Closes the outer side of a robot's column and carries the hand pendant.

Heights are from the bench; x runs forward from the rear of a sheet liner, 112.6 mm long, round the column; depth runs outward from the inner plane, which is the liner's face toward the robot's middle, 10 mm before the column's own inner face.

- Column: top at 512 mm, outer face at depth 40 mm. Above 373 mm it reaches forward only to x 30.8; in front of it there stands the beam's end, at depth 39 mm, which forward of x 40.8 is open between heights 411 and 418 mm. M4 threads front and rear at depth 25 mm, heights 187 and 360 mm.
- Base side sheet: outer face at depth 42.5 mm, starting at x 114.1, up to the deck at 163.2 mm.
- Below the deck a rail runs forward from the column.
- Beam cover's top: 515 mm.
- Pendant cradle: two M4 screws from outside at x 45.3 and 77.3, height 414.5 mm; 0.5 kg.
- Faces flush with neighbours; skirt line at 50 mm.
- Glue drips, knocks.
- 200 a year.

One bent sheet wraps three sides and the top. It is 1.2 mm DC01, laser cut, with a powder coat that takes wiping.

The two flanges fit over the liner and reach back to the inner plane. Four M4 screws go through them into the column from front and rear, so the broad outer face shows only the pendant's fixings.

Below the deck the front flange would run into the rail, so it is left out there. The outer wall instead runs on flat to the front edge, where it meets the base's side sheet with a 0.3 mm gap.

The top is a flap bent from the outer wall, level with the beam's cover at 515 mm. It lies between the flanges' planes, and they stop just under it, so no corner needs welding.

The cradle's screws need threads that the sheet cannot give: two 5.4 mm holes take pressed-in M4 nuts. These stand 2 mm inside the sheet, in front of the column and 0.3 mm short of the beam's end. The screws, M4 x 6 through the cradle's 2 mm, reach 0.5 mm past that end, into its opening, with 1.5 mm free above and below.

The part in build123d (millimetres):

```python
"""Near column cover."""

from build123d import *

SHEET = 1.2
SEAM = 0.3
CLEARANCE = {3: 3.4, 4: 4.5, 5: 5.5, 6: 6.6, 8: 9}
CLINCH_HOLE = {3: 4.2, 4: 5.4}
HALF = 317.5
SKIRT_Z, BED_Z, BED_T, PILLAR_L = 50, 60, 12, 90
BED_TOP = BED_Z + BED_T
DECK_UNDER = BED_TOP + PILLAR_L
DECK_Z = DECK_UNDER + SHEET
FLOOR_HALF = 66.8
COLUMN_D, COLUMN_IN, BEAM_Z = 115, 275, 447
BEAM_TOP = BEAM_Z + FLOOR_HALF + SHEET
CORE_Y = 300
COLUMN_SCREW_Z = (187, 360)
CRADLE_X = 62.5
CRADLE_SCREWS = [(CRADLE_X - 16, 414.5), (CRADLE_X + 16, 414.5)]


def facing(way, across, points):
    return [Location(Plane(origin=p, x_dir=across, z_dir=way)) for p in points]


def front(x, points):
    return facing((1, 0, 0), (0, 1, 0), [(x, y, z) for y, z in points])


def back(x, points):
    return facing((-1, 0, 0), (0, 1, 0), [(x, y, z) for y, z in points])


def near(y, points):
    return facing((0, -1, 0), (1, 0, 0), [(x, y, z) for x, z in points])


DOWNWARD = (Align.CENTER, Align.CENTER, Align.MAX)
CUT = Mode.SUBTRACT


def outline(*corners):
    """A polygon; a third number rounds that corner."""
    with BuildSketch() as sketch:
        Polygon(*[c[:2] for c in corners], align=None)
        for radius in sorted({c[2] for c in corners if len(c) > 2}):
            fillet([sketch.vertices().sort_by_distance((*c[:2], 0))[0] for c in corners if c[2:] == (radius,)], radius)
    return sketch.sketch


def rectangles(centres, width, height, radius=0):
    with BuildSketch() as sketch:
        with Locations(*centres):
            RectangleRounded(width, height, radius) if radius else Rectangle(width, height)
    return sketch.sketch


def rectangle(u0, u1, v0, v1, radius=0):
    return rectangles([((u0 + u1) / 2, (v0 + v1) / 2)], abs(u1 - u0), abs(v1 - v0), radius)


def bent(corners, t=SHEET):
    """The section of a bent sheet that lies left of these corners. Bends have one thickness inside; a third number is a larger outside radius."""
    points = [Vector(*c[:2]) for c in corners]
    ways = [(b - a).normalized() for a, b in zip(points, points[1:])]
    lefts = [Vector(-w.Y, w.X) for w in ways]
    this, other = [corners[0]], [tuple(points[0] + lefts[0] * t)[:2]]
    for k in range(1, len(points) - 1):
        outside = corners[k][2] if len(corners[k]) > 2 else 2 * t
        radii = (outside, outside - t) if ways[k - 1].cross(ways[k]).Z > 0 else (outside - t, outside)
        mitre = points[k] + (lefts[k - 1] + lefts[k]) * (t / (1 + lefts[k - 1].dot(lefts[k])))
        this.append((*corners[k][:2], radii[0]))
        other.append((mitre.X, mitre.Y, radii[1]))
    return outline(*this, corners[-1], tuple(points[-1] + lefts[-1] * t)[:2], *reversed(other))


def along_x(sketch, x0, x1, mode=Mode.ADD):
    """Extrudes a sketch of (y, z)."""
    extrude(Plane.YZ.offset(x0) * sketch, amount=x1 - x0, dir=(1, 0, 0), mode=mode)


def along_y(sketch, y0, y1, mode=Mode.ADD):
    """Extrudes a sketch of (x, z)."""
    extrude(Plane.XZ.offset(-y0) * sketch, amount=y1 - y0, dir=(0, 1, 0), mode=mode)


def along_z(sketch, z0, z1, mode=Mode.ADD):
    """Extrudes a sketch of (x, y)."""
    extrude(Plane.XY.offset(z0) * sketch, amount=z1 - z0, dir=(0, 0, 1), mode=mode)


def drilled(places, diameter, depth):
    with Locations(*places):
        Cylinder(diameter / 2, depth, align=DOWNWARD, mode=CUT)


def clear(places, size, depth=SHEET):
    drilled(places, CLEARANCE[size], depth)


def for_clinch(places, size, thickness=SHEET):
    drilled(places, CLINCH_HOLE[size], thickness)


def column_cover():
    """x = 0 on its rear face, 1.2 behind the liner's rear, from which the brief measures; y = 0 on its outer face and runs inward, so depth is 42.5 - y; z = 0 on the bench."""
    corner, width = 2 * SHEET + SEAM, HALF - COLUMN_IN
    along_z(bent([(0, width), (0, 0), (COLUMN_D, 0), (COLUMN_D, width)]), SKIRT_Z, BEAM_TOP - corner)
    along_y(rectangle(COLUMN_D - corner - 1, COLUMN_D, SKIRT_Z, DECK_Z + SEAM), 0, width, CUT)
    along_y(rectangle(COLUMN_D / 2, COLUMN_D, SKIRT_Z, DECK_Z - SHEET), 0, SHEET)
    along_x(bent([(width, BEAM_TOP), (0, BEAM_TOP), (0, BEAM_Z)]), corner, COLUMN_D - corner)
    screws = [(HALF - CORE_Y, z) for z in COLUMN_SCREW_Z]
    clear(back(0, screws) + front(COLUMN_D, screws), 4)


with BuildPart() as part:
    column_cover()
    for_clinch(near(0, CRADLE_SCREWS), 4)

result = part.part
```
